Where each of a servo motor's two cables leaves its plastic hood, something must seal the gap against water jets and ease the cable's bend, which makes 200,000 pieces a year. The outlet is a round hole 6 mm long, 8 mm across at its mouth and 7.9 mm inside, and the cable's jacket is 6.2 mm. A metal sleeve, 6.7 mm outside, is crimped over the jacket's last 4.5 mm, and its flange pulls toward the outlet from inside the hood with up to 60 N. Inside, a side wall stands 5 mm from the cable's axis and slopes inward from 2.7 mm above it, and the floor is 4.9 mm below.

The seal has to press on the jacket and on the hole at once, so it is a plug of nitrile rubber, pushed in from inside. Its body is 8.3 mm across. On the bare jacket the wall of 1.05 mm is squeezed to about 0.9.

The pull must not drag it out. A flange 0.8 mm thick lies between the hood's wall and the sleeve's flange, which traps it. The flange is 9.6 mm wide, more than the hole, and its straight side lies close to the hood's side wall, so it can't turn. It reaches 2.5 mm above the axis and 4.2 below, which clears the sloping roof and the floor. Under 60 N the rubber there carries nearly 3 MPa, and that needs a test.

The bore is 6.7 mm for the first 4.5 mm, to take the sleeve, and 6.2 mm beyond it, where it seals on the jacket. The nose stands 2 mm out of the hood and tapers to 7.8 mm, which eases it into the hole and softens the cable's bend.

CAD program (CadQuery, mm):

```python
"""Cable bush."""

import cadquery as cq

OUTLET_L = 6
CABLE_D, BUSH_D, BUSH_NOSE_D, BUSH_OUT, BUSH_FLANGE_T = 6.2, 8.3, 7.8, 2, 0.8
FERRULE_D = 6.7
FERRULE_L = 4.5
ANCHOR_W, ANCHOR_BELOW, ANCHOR_ABOVE = 9.6, 4.2, 2.5  # the flanges of bush and ferrule, about the cable


def anchor_flange(thickness):
    """The flange of bush and ferrule: wider than the outlet, and kept from turning by the hood's side wall."""
    return (
        cq.Workplane("XY")
        .center(0, (ANCHOR_ABOVE - ANCHOR_BELOW) / 2)
        .rect(ANCHOR_W, ANCHOR_ABOVE + ANCHOR_BELOW)
        .extrude(thickness)
        .edges("|Z")
        .fillet(0.5)
    )


# pushed in from inside the hood, where the ferrule traps its flange; the outlet squeezes it onto the cable's jacket
end = -OUTLET_L - BUSH_OUT
bush = (
    cq.Workplane("XZ")
    .polyline([(0, BUSH_FLANGE_T), (BUSH_D / 2, BUSH_FLANGE_T), (BUSH_D / 2, -OUTLET_L), (BUSH_NOSE_D / 2, end), (0, end)])
    .close()
    .revolve(360, (0, 0, 0), (0, 1, 0))
    .union(anchor_flange(BUSH_FLANGE_T))
    .faces(">Z")
    .workplane(origin=(0, 0, 0))
    .cboreHole(CABLE_D, FERRULE_D, FERRULE_L)
)

result = bush
```
